- Running face for the rubber seal that closes the gap between a robot's fixed base and its turning turret.
- Sits under the turret's iron deck, whose flat underside runs from Ø240 to Ø286 about the swivel axis. The deck can be recessed to suit.
- Up and down are given for the arm standing upright, as it is built. In service it hangs from a ceiling, and the running face looks up.
- The seal stands on the base and touches the deck side between Ø250 and Ø272.
- Motion: up to 260°/s, through 170° either way, for the life of the arm.
- Load: only the light pressure of the lip.
- Coolant and fine chips reach it from outside.
- 800 needed yearly.

A rubber lip wears fast on rusty iron, and coolant would rust the deck. The lip therefore gets a face of its own in 304 stainless, cut by laser from bright sheet and polished. A plated deck would mean plating a large casting for one narrow track.

The ring runs from Ø242 to Ø278. That covers the lip's track with 4 mm to spare inside and 3 mm outside, and stays on the deck's flat.

It carries no load, and the deck backs it all over, so 1 mm is thick enough. There are no screw holes, because a hole or a head in the track would cut the lip. The ring is bonded into a shallow recess, which also centres it. Its edges are broken by 0.2 mm, so that no burr holds it off its seat or nicks the seal during assembly.

The model, in FreeCAD:

```python
"""J1 wear ring."""

import FreeCAD as App
import Part
from FreeCAD import Vector

WEAR_T = 1
WEAR_EDGE = 0.2  # the polisher brushes it off the ring's edges

J1_WEAR_RING = (242, 278)


def wear_ring(bore, outside):
    ring = Part.makeCylinder(outside / 2, WEAR_T).cut(Part.makeCylinder(bore / 2, WEAR_T))
    rims = [e for e in ring.Edges if isinstance(e.Curve, Part.Circle)]
    return ring.makeChamfer(WEAR_EDGE, rims)


result = wear_ring(*J1_WEAR_RING)
Part.show(result)
```
